The left wall of a narrow, deep bedside drawer, which also hangs the drawer in its case.

Datum: the drawer's front face (y 0, to the rear), mid-height (z 0) and centre plane (x 0).

- Opening: wall at x −91, z −90 to +90; a panel at y 332.
- Runner on that wall: 19 high, centred on z 0, 7 thick, from y 7 to 327 with the drawer shut; its first 8 mm taper. The drawer hangs on its top and opens 200 mm.
- Front: covers this part's end up to y 7. A tongue from y 12 to 16 reaches x −78.8.
- Back: y 301 to 317, reaching x −79.
- Bottom: 4 thick, centred at z −70, reaching x −79.5.
- The inside must stay free to x −75.
- Loads when open: 185 N up from the runner's nose, 111 N down at the rear end; 100 N of forward pull from the front.
- It may swell 1.5 % in height in summer.
- 1,200 a year.

Everything here is a groove in a flat board, so I rout acacia 14 mm thick, from x −75 to −89. That leaves 2 mm to the opening's wall.

The runner's groove is 6 mm deep and 20 mm high. Its upper wall is at z 9.5, on the runner's top, with 1 mm free below. Hanging near mid-height splits the swelling: the 97.5 mm below the bearing wall grow 1.5 mm, within the 2 mm left under the 176 mm board.

The length is 322 mm, 12 mm past the drawer's back. At full opening 114 mm still sits on the runner behind its tapered nose, which keeps the tipping forces down.

Inside, two housings 4 mm deep take the back and the front's tongue. The tongue hooks behind 4.9 mm of wood, so a pull doesn't hang on glue alone. Where housings cross the runner's groove, 4 mm of wood remains, the thinnest place. The bottom's groove is 5 mm deep and 4.5 mm high, for a loose fit. The board is painted, but the runner's groove is waxed.

The part in CadQuery (millimetres):

```python
"""Left drawer side.

x is measured from the middle of the board's thickness, which is at x -82 in the drawer;
y from the drawer's front face and z from its mid-height.
"""

import cadquery as cq

TOP_T = 18
HEIGHT = 610
CASE_TOP, CASE_BOTTOM = HEIGHT - TOP_T, 338
CASE_H = CASE_TOP - CASE_BOTTOM
UPPER_RAIL_H = 32
LOWER_RAIL_H = 42
OPENING_H = CASE_H - UPPER_RAIL_H - LOWER_RAIL_H
GLUE = 0.2  # play in a glued joint
GAP = 2  # all round; above and below it takes up 1.7 % of swelling
DRAWER_H = OPENING_H - 2 * GAP
FRONT_T, LIP, WALL = 16, 7, 14  # the back is as thick as the front
INSIDE_L = 285
DRAWER_L = 329
SIDE_L = DRAWER_L - LIP
BACK_Y = FRONT_T + INSIDE_L + FRONT_T / 2
DADO = 4  # depth of the housings in the sides
LOCK_TONGUE = 4  # lock joint: a tongue at each end of the front hooks into the side
TONGUE_Y = FRONT_T - LOCK_TONGUE / 2
GROOVE_H, GROOVE_DEPTH, GROOVE_PLAY = 20, 6, 1
GROOVE_Z = -GROOVE_PLAY / 2  # the grooves' upper walls rest on the runners
BOTTOM_T, BOTTOM_GROOVE, BOTTOM_PLAY = 4, 5, 0.5
BOTTOM_SLOT = BOTTOM_T + BOTTOM_PLAY
BOTTOM_Z = 18 - DRAWER_H / 2
sx = -1

mid_y = LIP + SIDE_L / 2
side = cq.Workplane("XY").box(WALL, SIDE_L, DRAWER_H).translate((0, mid_y, 0))
runner_groove = (
    cq.Workplane("XY")
    .box(2 * GROOVE_DEPTH, SIDE_L, GROOVE_H)
    .translate((sx * WALL / 2, mid_y, GROOVE_Z))
)
bottom_groove = (
    cq.Workplane("XY")
    .box(2 * BOTTOM_GROOVE, SIDE_L, BOTTOM_SLOT)
    .translate((-sx * WALL / 2, mid_y, BOTTOM_Z))
)
side = side.cut(runner_groove).cut(bottom_groove)

for y, thick in ((TONGUE_Y, LOCK_TONGUE), (BACK_Y, FRONT_T)):
    housing = (
        cq.Workplane("XY")
        .box(2 * DADO, thick + GLUE, DRAWER_H)
        .translate((-sx * WALL / 2, y, 0))
    )
    side = side.cut(housing)

result = side
```
